Coordinates are (rearward, up) in mm, from the lower front corner of the lower window, seen square from the side.
- Filters pool water through the side wall of a plastic basket and must hold back grains of 0.15 mm.
- Lower window: (0, 0), (40, 0), (78.5, 113), (-4.3, 113).
- Upper window: (-4.6, 119), (80.6, 119), (97.3, 168), (-42.7, 168), (-42.7, 147), (-5.7, 147).
- The bars round the windows are at least 6 mm wide. The wall is flat and leans outward by 7.8 degrees.
- The basket is moulded round the part, which lies flat on the tool's core.
- A clogged filter loads it with up to 3.5 kPa; owners hose it clean.
- Chlorinated or salt water.
- 100,000 a year, for left and right walls.

Woven polyester with 100 micron openings stops 0.15 mm grains with something in hand, and stands hosing. At 0.3 mm it is thin enough to sink into the wall while the frame is moulded round it.

I cover both windows with one panel. It runs across the 6 mm bar between them, so there is one piece to lay in the tool instead of two, and the bar grips the cloth in the middle and shortens its span under pressure.

The outline follows the windows' outer edges 2.5 mm outside them. The plastic holds that margin all round, and it stays inside the 6 mm bars, so no cloth shows at their far edge. Because the wall leans, I lengthen all heights by 1%; cut to the side view, the panel would end nearly 2 mm short at the top.

It is a flat shape with six straight sides, so a rule die cuts it. Turned over, it fits the other wall.

CAD program (OpenSCAD, mm):

```openscad
// Side mesh, laid flat: x runs rearward and y up along the wall.
//
// The brief's datum, the lower front corner of the lower window, lies at (-44.3, 8.1) here.

$fn = 96;
eps = 0.01;

BASKET_Z = 32;
BASKET_TOP = 214;
BASKET_WALL = 2.2;
// at the floor and at the top
BASKET_HALF = [63, 88];
BASKET_REAR = [0, 62];
BASKET_FRONT = [-50, -57];
HINGE = [-102, 180];
COLLAR_FOOT = [[-130, 175], [-100, 175], [-97, 178], [-93, BASKET_TOP], [110, BASKET_TOP]];
FRAME_BAR = 6;
MESH_THICKNESS = 0.3;

function basket_size(sizes, z) =
    sizes[0] + (sizes[1] - sizes[0]) * (z - BASKET_Z) / (BASKET_TOP - BASKET_Z);

SHELF_Z = HINGE[1] - BASKET_WALL / 2;

function lean_of(sizes) = (sizes[1] - sizes[0]) / (BASKET_TOP - BASKET_Z);

// The openings that the mesh covers: of a side (y, z)
low = BASKET_Z + FRAME_BAR + 2;
high = BASKET_TOP - FRAME_BAR;
shelf = SHELF_Z + FRAME_BAR + 2;
nose = COLLAR_FOOT[3][0] + FRAME_BAR;

function front(z) = [basket_size(BASKET_FRONT, z) + FRAME_BAR, z];
function rear(z) = [basket_size(BASKET_REAR, z) - FRAME_BAR - 1, z];

side = [front(low), rear(low), rear(high), [nose, high], [nose, shelf], front(shelf)];

// Polyester mesh of 100 microns, on an outline seen square to the robot, for a wall that leans so much.
module mesh_panel(points, lean) {
    linear_extrude(height = MESH_THICKNESS)
        scale([1, norm([1, lean])])
            translate([0, -BASKET_Z])
                offset(delta = FRAME_BAR / 2 - 0.5)
                    polygon(points);
}

mesh_panel(side, lean_of(BASKET_HALF));
```
